This plate carries a delivery robot's food cabin. Positions (x, y) are mm from the robot's centre, y rearwards, both sides alike.
- Posts below, M8: (150, −45), (150, 120).
- Uprights above, M5: (223, −155), (223, −125), (223, 185), (223, 215).
- Sill below, hung on M4 screws: (150, −165), (150, 200). Its wall rises round the plate's front, as far back as y −188: inside faces at x 216.8 and y −291.8, corner radius 79.
- Door pivots above: end of an 8 mm shaft at (204, −226), 1 mm below the plate's top, in a 16 mm ball bearing that stands on the plate; M4 at (190.4, −233.5), M5 at (182.1, −238.1).
- Welded ribs below, 3 mm thick, 20 mm tabs centred at (200, −135), (200, 165), (140, −120), (140, 170); the first two lengthwise.
- Rear cover strip: M4 at x 95, 29 mm below the plate's underside, against a face at y 292.5.
- Hands reach through 224 by 252 mm, y −104 to 148. A projector lifts out through 120 by 75 mm, y −265 to −190.
- Cables pass at (222, 45), 9 mm thick, and (222, 28), 5 mm thick.
- Food 400 N; lifting, 350 N upwards per side at x 221 to 229.
- 1,500 a year.

Nearly everything here is a hole in one plane, so it is a laser-cut plate, 3 mm thick, in S355. That thickness gives an M4 thread four turns, and the sill and rear strip screw straight in without nuts. The rear strip needs an upright face, so the back edge is bent down at an inner radius of 8 mm.

Behind the doors the plate widens to 229 mm from the middle, for the uprights' screws and for lifting. With 350 N acting about 25 mm outside the lengthwise rib, over some 230 mm of edge, the plate sees 8,750 / 345 = 25 MPa. A notch in each side lets the cables rise past it.

The ribs' tabs stand in slots with 0.15 mm of play all round, so they locate themselves for welding. The openings for hands and projector have 14 mm corners. A 13 mm hole clears each door shaft's end.

The model, in CadQuery:

```python
"""Floor frame. Its four ribs hold the uprights' feet square. z counts from the ground under the robot; the plate's underside lies at z = 321."""

import math
import cadquery as cq

WALL = 3
CLEAR = {3: 3.4, 4: 4.5, 5: 5.5, 6: 6.6, 8: 9}  # clearance holes, ISO 273 medium
CABIN_R = 82
REAR_FACE = 295.5
HINGE, DOOR_SWING = (204, -226), 105  # a door's pivot, and its swing in degrees; the pivot lies so far forward that the door stays 13 or more from the edge of the cabin's side cover, and cannot nip a finger
HORN = (2, 5, 28)
STOP_SLEEVE = (16, 12, 9.6)
LINER_HALF = 211
FLOOR_Z = 321
FLOOR_PLATE = 3
UPRIGHT_Y = (-140, 200)
UPRIGHT_PORT = (9, 15)
S355_BEND = 8  # inner radius for deck and floor frame
FRAME_RIB, RIB_TAB, TAB_PLAY = (3, 32), (20, 2.5), 0.15  # ribs under deck and floor frame: thickness, depth; they stand in slots by two tabs: length, height
FLOOR_RIB_AT = (200, 15)
FLOOR_RIB_Y = (-120, 170)
LONG_RIB = (456, 300)
FLOOR_RIB = (2 * FLOOR_RIB_AT[0] - FRAME_RIB[0], 280)
REAR_SCREW_X = 95
SERVICE_HALF, SERVICE_Y = 112, (-104, 148)  # the opening that hands reach through, down to the navigation computer and the power board's hatch
NECK_POSTS = [(x, y) for x in (150, -150) for y in (-45, 120)]
SILL_SCREWS = [(x, y) for x in (150, -150) for y in (-165, 200)]
SIDES = (1, -1)


def polar(length, degrees):
    return length * math.cos(math.radians(degrees)), length * math.sin(math.radians(degrees))


UPRIGHT_X = LINER_HALF + WALL
FLOOR_TOP = FLOOR_Z + FLOOR_PLATE
FLANGE_Y = REAR_FACE - WALL  # outside of the frames' rear flanges
BAND_SCREWS = [(side * REAR_SCREW_X, 292) for side in SIDES]
PORTS = [(side * (UPRIGHT_X + UPRIGHT_PORT[0]), y + way * UPRIGHT_PORT[1]) for side in SIDES for y in UPRIGHT_Y for way in SIDES]
HINGES = [(side * HINGE[0], HINGE[1]) for side in SIDES]
BLOCK_HOLES = (15.5, 25)
BLOCK_ANGLE = 90 + DOOR_SWING + math.degrees(math.asin((STOP_SLEEVE[0] / 2 - HORN[0]) / BLOCK_HOLES[1]))  # direction from a door's pivot to its M4 and M5 screws; the M5 one holds the post that stops the open door
BLOCK_SCREWS, STOP_POSTS = (
    [(side * (HINGE[0] + dx), HINGE[1] + dy) for side in SIDES]
    for dx, dy in (polar(r, BLOCK_ANGLE) for r in BLOCK_HOLES)
)
TRUNK_Y = 45


def frame(z, thickness, radius, flange_end, band_hole):
    """Floor or roof frame: a plate with ears for the uprights, notches for the cables and a rear flange."""
    top, inside = z + thickness, FLANGE_Y - thickness
    bend_y, bend_z = inside - radius, z - radius
    back = bend_y - 4.5
    edge = [(216, -291, CABIN_R - 3), (216, -184, 5), (229, -174, 5), (229, TRUNK_Y - 35, 4), (205, TRUNK_Y - 35, 6), (205, TRUNK_Y + 35, 6), (229, TRUNK_Y + 35, 4), (229, 224, 6), (176, back, 8), (140, back, 3), (140, 300, 0)]

    sheet = (
        cq.Workplane("YZ")
        .moveTo(-300, z)
        .lineTo(bend_y, z)
        .tangentArcPoint((inside, bend_z), relative=False)
        .lineTo(inside, flange_end)
        .lineTo(FLANGE_Y, flange_end)
        .lineTo(FLANGE_Y, bend_z)
        .tangentArcPoint((bend_y, top), relative=False)
        .lineTo(-300, top)
        .close()
        .extrude(240, both=True)
    )

    half = [(x, y) for x, y, _ in edge]
    plate = (
        cq.Workplane("XY", origin=(0, 0, top))
        .polyline(half + [(-x, y) for x, y in reversed(half)])
        .close()
        .extrude(60, both=True)
    )
    for x, y, r in edge[:-1]:
        for side in SIDES:
            plate = plate.edges(cq.selectors.NearestToPointSelector((side * x, y, top))).fillet(r)

    band_holes = (
        cq.Workplane("XZ", origin=(0, 295, 0))
        .pushPoints(BAND_SCREWS)
        .circle(band_hole / 2)
        .extrude(10)
    )
    return plate.intersect(sheet).cut(band_holes).pushPoints(PORTS).hole(CLEAR[5])


FLOOR_WINDOWS = [(-60, 60, -265, -190), (-SERVICE_HALF, SERVICE_HALF, *SERVICE_Y), (-85, 85, 190, 250)]  # the projector lifts out through the first

plate = frame(FLOOR_Z, FLOOR_PLATE, S355_BEND, 278, 4)
for d, places in ((CLEAR[8], NECK_POSTS), (4, SILL_SCREWS), (CLEAR[4], BLOCK_SCREWS), (CLEAR[5], STOP_POSTS), (13, HINGES)):
    plate = plate.pushPoints(places).hole(d)

for left, right, front, back in FLOOR_WINDOWS:
    window = (
        cq.Workplane("XY", origin=((left + right) / 2, (front + back) / 2, FLOOR_Z))
        .rect(right - left, back - front)
        .extrude(FLOOR_PLATE)
        .edges("|Z")
        .fillet(14)
    )
    plate = plate.cut(window)

slot_length, slot_width = RIB_TAB[0] + 2 * TAB_PLAY, FRAME_RIB[0] + 2 * TAB_PLAY
plate = (
    plate
    .pushPoints([(side * FLOOR_RIB_AT[0], FLOOR_RIB_AT[1] + way * LONG_RIB[1] / 2) for side in SIDES for way in SIDES])
    .rect(slot_width, slot_length)
    .cutBlind(-FLOOR_PLATE)
    .pushPoints([(side * FLOOR_RIB[1] / 2, y) for y in FLOOR_RIB_Y for side in SIDES])
    .rect(slot_length, slot_width)
    .cutBlind(-FLOOR_PLATE)
)

result = plate
```
